Design a cover for the open end of a greased pivot hub on a robot's levelling plate.

All heights are from the hub's face, outward positive. The hub is 110 mm across, with a bore of 67.96 mm and four M6 threads, 14 deep, on an 85 mm circle. In the bore the nearer bearing begins 11.75 mm below the face. In the middle a 50 mm collar stands out by 3 mm, and the 18 mm head of its screw by 8.25 mm. They stay still while hub and cover swing round them.

Fitters grease both bearings from this side with a gun, through an M10 × 1 nipple with 5.5 mm of thread. The cover must keep that grease in and packing dust out. It bears no other load. Build rate: 300 a year.

The collar and its screw need a room that reaches past the face. A recess of 56 mm, going 10 mm outward, clears the screw's head by 1.75 mm and the collar by 3 mm all round. It also leads the grease from the nipple to the bearings.

A spigot of 67.92 mm enters the bore by 5 mm. It centres the cap and stays nearly 7 mm off the bearing. The flange is 100 mm across and 10 thick, with four clearance holes for M6 on the 85 mm circle.

Over the recess the roof is 4 mm, plenty for a part that carries no load. A 28 mm boss in the middle raises that to 8 mm, so the nipple gets its full thread.

Everything is round about one axis, so it is turned from C45 bar and drilled. At 300 a year a casting would save little and would still need turning. The outside is painted; fits and thread are masked.

The part in build123d (millimetres):

```python
"""Hub cap."""

import math
from collections import namedtuple
from build123d import *

PITCH = {3: 0.5, 4: 0.7, 5: 0.8, 6: 1, 8: 1.25, 10: 1.5, 12: 1.75, 16: 2}
TAP_DRILL = {3: 2.5, 4: 3.3, 5: 4.2, 6: 5, 8: 6.8, 10: 8.5, 12: 10.2, 16: 14}
CLEAR = {3: 3.4, 4: 4.5, 5: 5.5, 6: 6.6, 8: 9, 10: 11, 12: 13.5, 16: 17.5}
LEAD_IN = 1
SLIP = 0.04
TIGHT = 0.04  # interference of a bearing ring that is pressed
PORT_D = 10
EYE_CUP = 68
EYE_BORE = EYE_CUP - TIGHT
CAP_D = 100
CAP_H = 14
CAP_CIRCLE = 85


def polar(radius, angle):
    return Vector(radius * math.cos(math.radians(angle)), radius * math.sin(math.radians(angle)))


X = Vector(1, 0, 0)
Z = Vector(0, 0, 1)
Round = namedtuple("Round", "x y r")
Holes = namedtuple("Holes", "plane points d depth tap through pitch ream", defaults=(False, False, None, False))


def outline(*corners):
    """A sketch, anticlockwise: (x, y) is a corner, (x, y, r) a rounded one, and a Round a circle that the edge wraps."""
    spots = [(Vector(*c[:2]), c.r if isinstance(c, Round) else 0) for c in corners]
    legs = []
    for (a, ra), (b, rb) in zip(spots, spots[1:] + spots[:1]):
        out = (b - a).normalized().rotate(Axis.Z, math.degrees(math.asin((ra - rb) / (b - a).length)) - 90)
        legs.append((a + out * ra, b + out * rb))
    with BuildSketch() as sketch:
        with BuildLine():
            for (start, end), (onward, _) in zip(legs, legs[1:] + legs[:1]):
                Line(start, end)
                if (onward - end).length > 0.001:
                    TangentArc(end, onward, tangent=end - start)
        make_face()
        for corner in corners:
            if len(corner) == 3 and not isinstance(corner, Round):
                fillet(sketch.vertices().sort_by_distance(corner[:2])[0], corner[2])
    return sketch.sketch


def turned(section):
    """A body of revolution about z from the corners of its half section, (radius, z) or (radius, z, rounding)."""
    with BuildPart() as body:
        revolve(Plane.XZ * outline(*section), Axis.Z)
    return body.part


def stepped(*steps, inside=False, lead=LEAD_IN):
    """One wall of a turned piece, upward, from (diameter, from, to) for each step; every corner that stands out is chamfered."""
    way, wall = (1 if inside else -1), []
    for k, (d, start, end) in enumerate(steps):
        for z, up, other in ((start, 1, k - 1), (end, -1, k + 1)):
            drop = way * (steps[other][0] - d) / 2 if 0 <= other < len(steps) else lead * 2
            size = min(lead, drop / 2) if d else 0
            wall += [(d / 2 + way * size, z), (d / 2, z + up * size)][::up] if size > 0 else [(d / 2, z)]
    return wall


def ring_section(outside, inside=None):
    return outside + (inside[::-1] if inside else [(0, outside[-1][1]), (0, outside[0][1])])


def face_at(origin, out, x_dir=X):
    """A face of a piece, with z pointing out of the metal."""
    return Plane(origin=origin, x_dir=x_dir, z_dir=out)


def circle_of(diameter, count, start=0):
    return [tuple(polar(diameter / 2, start + 360 * k / count))[:2] for k in range(count)]


def core_size(holes):
    return (holes.d - holes.pitch if holes.pitch else TAP_DRILL[holes.d]) if holes.tap else holes.d - 0.5 * holes.ream


def drill_depth(holes):
    """A blind thread is drilled three pitches deeper."""
    return holes.depth + (3 * (holes.pitch or PITCH[holes.d]) if holes.tap and not holes.through else 0)


def drilled(*groups):
    """The rooms of groups of holes; a blind hole ends in the drill's point."""
    rooms = []
    for holes in groups:
        r, core, deep = holes.d / 2, core_size(holes) / 2, drill_depth(holes)
        if holes.through:
            end = [(r, -deep - 0.5), (0, -deep - 0.5)]
        else:
            end = [(r, -holes.depth), *[(core, -holes.depth)] * (core < r), *[(core, -deep)] * holes.tap, (0, -deep - core * math.tan(math.radians(31)))]
        room = turned([(0, 0.5), (r, 0.5), *end])
        rooms += [room.moved(holes.plane.location * Location(point)) for point in holes.points]
    return rooms


Turning = namedtuple("Turning", "outside inside holes root", defaults=(None, (), ()))


def top_at(z):
    return face_at((0, 0, z), Z)


def flange_holes(thick, circle, count, screw, start=0):
    return Holes(top_at(thick), circle_of(circle, count, start), CLEAR[screw], thick, through=True)


CAP_RECESS = 10
HUB_CAP = Turning(
    stepped((EYE_BORE - SLIP, -5, 0), (CAP_D, 0, CAP_H - 4), (70, CAP_H - 4, CAP_H), (28, CAP_H, CAP_H + 4)),
    stepped((56, -5, CAP_RECESS), (0, CAP_RECESS, CAP_H + 4), inside=True),
    (flange_holes(CAP_H - 4, CAP_CIRCLE, 4, 6), Holes(top_at(CAP_H + 4), [(0, 0)], PORT_D, CAP_H + 4 - CAP_RECESS, tap=True, through=True, pitch=1)))


def lathe_piece(piece, *cuts):
    with BuildPart() as part:
        add(turned([piece.root if corner == piece.root[:2] else corner for corner in ring_section(piece.outside, piece.inside)]))
        if piece.holes or cuts:
            add([*drilled(*piece.holes), *cuts], mode=Mode.SUBTRACT)
    return part.part


result = lathe_piece(HUB_CAP)
```
